At start-up a walking robot has to learn where its ankle sliders stand, and this part on each slider shows that to a reflex light barrier. The slider's flat rear face has two M3 threads 10 mm apart in a level row; from the point midway between them, the barrier's lens lies 12.5 mm to one side, 1 mm ahead of that face and 83 mm lower when the foot is square. The slider then travels up to 26 mm up and 48 mm down, and the signal must tell at any point on which side of square it is. Two sliders have the lens on the left and two on the right, which makes four parts a year.

A small mark would give a pulse at zero and say nothing elsewhere. I use a long blade whose tip meets the lens with the foot square. Below that position the blade stays in front of the lens and reflects; above it the lens sees nothing. One reading then tells the joint which way to move.

The blade is 8 mm wide and reaches 83 mm below the screws. It runs straight for 78 mm under the head, more than the 48 mm of downward travel, so the signal does not change back. Lying flat on the slider's rear face, it passes the lens at the wanted 1 mm without a bend.

That makes it a flat piece, laser-cut from 1.5 mm 5052 sheet, with two 3.4 mm holes. Turned over, the same piece serves the other hand. The inner corner between head and blade has a 4 mm radius.

The part in OpenSCAD (millimetres):

```openscad
// Zero flag. The origin lies midway between the screws, in the middle of the sheet, 0.75 behind the slider's rear face; x is forward, z up, and the blade lies toward -y. Turned over, it serves the sliders that have the lens on the other side.

$fn = 96;
eps = 0.01;

CLEARANCE = 3.4;  // M3
ANKLE_Y = 27.5;  // motors, screws and links from the shank's middle
GUIDE_BARRIER_Y = 15;
ZERO_FLAG_T = 1.5;
ZERO_FLAG_W = 8;
ZERO_FLAG_DROP = 83;
ZERO_FLAG_HEAD = [10, 5];
ZERO_FLAG_SCREWS = [[-5, 0], [5, 0]];
OUTER_R = 2;
INNER_R = 4;

w = ZERO_FLAG_HEAD[0];
h = ZERO_FLAG_HEAD[1];
blade = GUIDE_BARRIER_Y - ANKLE_Y;
inner = blade - ZERO_FLAG_W / 2;
outer = blade + ZERO_FLAG_W / 2;

// Head and blade, with the blade's end carried on by some length.
module outline(extra) {
    bottom = -ZERO_FLAG_DROP - extra;
    offset(r = OUTER_R) offset(delta = -OUTER_R)
        offset(r = -INNER_R) offset(delta = INNER_R)
            polygon([
                [inner, bottom], [outer, bottom], [outer, -h],
                [w, -h], [w, h], [inner, h]
            ]);
}

module profile() {
    difference() {
        outline(2 * OUTER_R);
        // The blade's end keeps sharp corners.
        translate([inner - 1, -ZERO_FLAG_DROP - 2 * OUTER_R - eps])
            square([ZERO_FLAG_W + 2, 2 * OUTER_R + eps]);
        for (spot = ZERO_FLAG_SCREWS)
            translate(spot) circle(d = CLEARANCE);
    }
}

rotate([90, 0, 90])
    linear_extrude(ZERO_FLAG_T, center = true)
        profile();
```
